Robot fitters set the arm level with a small spirit level, 50 mm long, and need a clean metal face to hold it against. The castings are painted, so each of four places gets a separate plate.

Every place is a flat milled pad, 90 × 24 mm, with two M6 threads on its long centreline, 35 mm either side of the middle. The button-head screws are 10.5 mm across and their heads may stand up. There is no load beyond the level itself, but the face must stay bright and free of rust for years in welding smoke and grinding dust. The four places make 800 plates a year.

The face has to stay bare, which rules out paint and plating that wears. Stainless 304 sheet needs neither. The plates are laser cut and tumbled, so the edges don't catch a sleeve or tilt the level on a burr.

The outline follows the pad, 90 × 24 mm, with 1 mm corners. Two 6.6 mm holes at 70 mm pitch take the M6 screws. Between the heads there remain 70 − 10.5 = 59.5 mm, enough for the 50 mm level.

At 2 mm the sheet lies against the milled pad when it is screwed down, so the pad gives the flatness and the plate needs no machining.

The part in CadQuery (millimetres):

```python
"""Reference plate."""

import cadquery as cq

CLEAR = {3: 3.4, 4: 4.5, 5: 5.5, 6: 6.6, 8: 9, 10: 11, 16: 17.5}
GAUGE_HALF, GAUGE_WIDTH, GAUGE_T, GAUGE_PITCH = 45, 24, 2, 70  # the bright reference plates

result = (
    cq.Workplane("XY")
    .box(2 * GAUGE_HALF, GAUGE_WIDTH, GAUGE_T, centered=(True, True, False))
    .edges("|Z")
    .fillet(1)
    .faces(">Z")
    .workplane(origin=(0, 0, GAUGE_T))
    .pushPoints([(-GAUGE_PITCH / 2, 0), (GAUGE_PITCH / 2, 0)])
    .hole(CLEAR[6])
)
```
